Tube that carries blades and bristles of a robot vacuum's sweeping roller. x runs along the axis from its middle; mm.

- Two rubber blades, opposite each other, 155 long, in a V that swings 3.5 to each side. Foot 4.5 wide and 1 thick, underside at radius 9.5.
- Each blade has six tabs, 6 x 1.5, at x ±16, ±42, ±66. Their barbs catch at radius 7.4 at x -66, falling evenly to 6.0 at x 66.
- 32 stapled tufts, 2.2 thick and 9.7 long, held over 3, tips at radius 19: two like V rows, a quarter turn from the blades, at x ±4, 12, 20, 36, 45, 54, 63, 72.
- Left end, x -78.8: a glued plug 16.3 thick and 5 long, flange 21.
- Right end: a square socket, 4.7 at x 82, narrowing to 4.5 at x 88. The socket's face is at x 82.
- 0.16 N m at a jam, 1,000 rpm; 60,000 a year.

I make it a 21 mm tube, so that the blades' feet lie flush in grooves 1 mm deep. ABS takes staples and glue, and moulds straight.

The bore is open at the plug's end and tapers by 0.6 degrees, so a long core can leave. Behind the plug's 16.4 mm seat it has eight flats. Each flat is 4.1 mm wide, so only the barbs at x ±42 bear wholly on one. The V carries those at ±16 partly, and those at ±66 mostly, onto the rounded corner beside it, and there the barbs are shaped to the bore. Under the groove the wall grows from 2 to about 3.5 mm on the flats, and starts at 1.6 mm in the corners.

Each blade gets a groove 4.6 mm wide and six windows for its tabs. The tufts need 3 mm of depth, more than the wall can spare. Each hole therefore has a collar, which stands about 1.8 mm out of the tube.

The driven end closes in a 9 mm shoulder and a 4.4 mm square with rounded corners, reaching to x 87.5. At a jam its shear stress is 160/(0.208 x 4.4³) = about 9 MPa. Slides form both ends and the rows of holes.

The part in CadQuery (millimetres):

```python
"""Roller core."""

from math import cos, pi
import cadquery as cq

DRAFT = 1
DEEP_DRAFT = 0.6
SIDES = (1, -1)  # right, left

ROLLER_D = 38
ROLLER_HALF = 80
CORE_D = 21
CORE_BORE = 16.4
BORE_FLAT = 7.5
HOOD_X = (-88.3, 84)
SQUARE = 4.4
VEE = 3.5
BLADE_T = 1.5
BLADE_FOOT = 4.5
BLADE_TABS = (16, 42, 66)
TAB_L = 6
TUFT_XS, TUFT_D, TUFT_L, TUFT_DEPTH = (4, 12, 20, 36, 45, 54, 63, 72), 2.2, 9.7, 3  # a tuft fills its hole, and its staple bites into the hole's wall

CORE_END = -78.8
BLADE_HALF, R_GROOVE = 77.5, CORE_D / 2 - 1


def along_x(x):
    return cq.Workplane("YZ", origin=(x, 0, 0))


def vee_y(x):
    return VEE * (1 - 2 * abs(x) / BLADE_HALF)


def vee_plan(width, xs):
    """The outline of the V-shaped row through the given stations."""
    return [(x, vee_y(x) - width / 2) for x in xs] + [(x, vee_y(x) + width / 2) for x in xs[::-1]]


def vee(width, reach, more=0):
    """A V-shaped row that stands on the floor of its groove, toward +z."""
    end = BLADE_HALF + more
    ring = along_x(-90).circle(reach).circle(R_GROOVE).extrude(180)
    return cq.Workplane("XY").polyline(vee_plan(width, (-end, 0, end))).close().extrude(25).intersect(ring)


TUFTS = [
    cq.Location((0, 0, 0), (1, 0, 0), a)
    * cq.Location((s * x, vee_y(x), ((ROLLER_D / 2) ** 2 - vee_y(x) ** 2) ** 0.5 - TUFT_L))
    for a in (90, 270)
    for x in TUFT_XS
    for s in SIDES
]


def at_tufts(body):
    return cq.Workplane("XY").pushPoints(TUFTS).eachpoint(lambda place: body.val().moved(place))


core = along_x(CORE_END).circle(CORE_D / 2).extrude(ROLLER_HALF - CORE_END)
core = core.union(along_x(ROLLER_HALF).circle(9 / 2).extrude(HOOD_X[1] - 2.3 - ROLLER_HALF))
core = core.union(
    along_x(ROLLER_HALF).rect(SQUARE, SQUARE).extrude(HOOD_X[1] + 3.5 - ROLLER_HALF).edges("|X").fillet(0.8)
)

boss = cq.Workplane("XY", origin=(0, 0, -1)).circle((TUFT_D + 2.6) / 2).extrude(TUFT_DEPTH + 1, taper=DRAFT)
hole = cq.Workplane("XY").circle((TUFT_D - 0.04) / 2).extrude(TUFT_DEPTH)
core = core.union(at_tufts(boss)).cut(at_tufts(hole))

flats = cq.Sketch().regularPolygon(BORE_FLAT / cos(pi / 8), 8, 22.5).vertices().fillet(2.5)
core = core.cut(along_x(CORE_END - 30).circle(CORE_BORE / 2).extrude(36))
core = core.cut(
    along_x(CORE_END + 6).placeSketch(flats).extrude(ROLLER_HALF - 2.2 - (CORE_END + 6), taper=DEEP_DRAFT)
)

# a groove for the blade's foot, and windows for its tabs
groove = vee(BLADE_FOOT + 0.1, 13, 0.1)
windows = cq.Workplane("XY", origin=(0, 0, 3))
for x in BLADE_TABS:
    for s in SIDES:
        ends = (s * x - (TAB_L + 0.1) / 2, s * x + (TAB_L + 0.1) / 2)
        windows = windows.polyline(vee_plan(BLADE_T + 0.1, ends)).close()
windows = windows.extrude(CORE_D - 3)

for a in (0, 180):
    core = core.cut(groove.rotate((0, 0, 0), (1, 0, 0), a))
    core = core.cut(windows.rotate((0, 0, 0), (1, 0, 0), a))

result = core
```
